Neighbouring cells in a polisher's five-cell battery are joined in series at their ends, and each joint must also be tapped by the protection board. The two cell axes are 19 mm apart; one cell shows its flat minus end, the other an 8 mm plus cap level with a 0.3 mm insulating ring that has a 10 mm bore. The board's underside lies 15 mm from the plane of the axes, is 1.6 mm thick, and has a slot of 4.6 × 0.7 mm midway between the cells. Up to 7 A flows, there is 0.6 mm beyond the cell ends before the shell's stops, and four joints a battery make 240,000 a year.

One flat piece can do both jobs: a strip across the two cells and a tab up to the board. I blank it from 0.3 mm steel, which leaves 0.3 mm to the stops, and plate it with nickel so that it solders and resists rust. Steel spot-welds readily because its resistance puts the heat in the joint. That resistance costs little here: 19 mm of 8 × 0.3 mm strip is about 1 milliohm, or 0.05 W at 7 A.

The strip is 27 mm long, so it runs 4 mm past each axis and covers the whole 8 mm cap. Where it leaves the cap, the insulating ring keeps it off the can's rim.

The tab rises from the middle, 6 mm wide, and narrows to 4 mm at the board. The shoulders meet the underside and set the height, while the tip stands 1 mm through for solder.

CAD program (CadQuery, mm):

```python
"""Cell link."""

import cadquery as cq

BOARD = 1.6
CELL_PITCH = 19
PROTECTION_Z = 15
LINK_W, LINK_T, LINK_TAB = 8, 0.3, 4


def about_y(points):
    return points + [(-x, y) for x, y in reversed(points) if x]


def link(length):
    # A strip welded across cell ends, with a tab that is soldered into the board
    tip = PROTECTION_Z + BOARD + 1
    return about_y([(length / 2, -LINK_W / 2), (length / 2, LINK_W / 2), (3, LINK_W / 2), (3, PROTECTION_Z), (LINK_TAB / 2, PROTECTION_Z), (LINK_TAB / 2, tip)])


result = (
    cq.Workplane("XY")
    .polyline(link(CELL_PITCH + LINK_W))
    .close()
    .extrude(LINK_T)
    .edges("|Z")
    .fillet(0.3)
)
```
